- One of two columns that a stored hardtop leans back against. They also carry the push handle.
- Datum: the top of the rail on which the column is welded; the foot has 35 mm across the stand and 18 mm front to back.
- A 45 degree brace meets the front face up to 200 mm above the datum.
- The handle is bolted to the rear face 831 mm up. Its M10 bolt screws into a bought hexagonal insert, 12.9 mm across flats, and reaches 17 mm in from the rear face.
- Foam 35 mm wide covers the front at the top, and a stock plug 11 mm deep closes the end.
- Load at the handle: 75 N rearward, with 10 mm movement allowed for the whole frame, or 50 N sideways.
- Powder coated, 0.08 mm thick. 6,000 a year.

A rearward push bends the column above the brace, over 831 - 200 = 631 mm. In 35 x 18 x 1.5 mm S355 tube, with the 35 mm side facing the top, that gives 47 Nm, 56 MPa and 3.9 mm of bending. The rest of the 10 mm is left for the frame below. Turning the tube would stiffen it but halve the face for the foam.

It is sawn to 860 mm, which leaves 29 mm above the handle bolt: enough for the plug to stay clear of the insert.

The insert sits in a broached hexagon, 13.25 mm across flats. The coating takes 0.16 mm of that, and the flats stop the insert from spinning when the owner tightens the bolt. The hexagon goes through both walls. The front wall's inner face is 16.5 mm from the rear, so a bolt reaching 17 mm would otherwise strike it. The foam hides the front hole.

CAD program (CadQuery, mm):

```python
"""Upright. Its hexagon goes right through, so the rivet nut has room before it is set; the pad covers the front hole."""

import math

import cadquery as cq

TUBE_W, TUBE_H, TUBE_R = 35, 18, 2.5
TUBE_WALL = 1.5
UPRIGHT_L = 860
TOP_BAR_DROP = 29  # below the end of the upright
RIVET_NUT_HOLE = 13.25


def frame_tube(length):
    """Stock tube along z from 0, its wide side along x."""
    bore = (
        cq.Workplane("XY")
        .rect(TUBE_W - 2 * TUBE_WALL, TUBE_H - 2 * TUBE_WALL)
        .extrude(length)
        .edges("|Z")
        .fillet(TUBE_R - TUBE_WALL)
    )
    return (
        cq.Workplane("XY")
        .rect(TUBE_W, TUBE_H)
        .extrude(length)
        .edges("|Z")
        .fillet(TUBE_R)
        .cut(bore)
    )


stock = frame_tube(UPRIGHT_L)
flat = RIVET_NUT_HOLE / 2
corner = RIVET_NUT_HOLE / math.sqrt(3)
rivet_nut_hole = (
    cq.Workplane("XZ", origin=(0, 0, UPRIGHT_L - TOP_BAR_DROP))
    .polyline(
        [
            (flat, -corner / 2),
            (flat, corner / 2),
            (0, corner),
            (-flat, corner / 2),
            (-flat, -corner / 2),
            (0, -corner),
        ]
    )
    .close()
    .extrude(TUBE_H, both=True)
)
upright = stock.cut(rivet_nut_hole)

result = upright
```
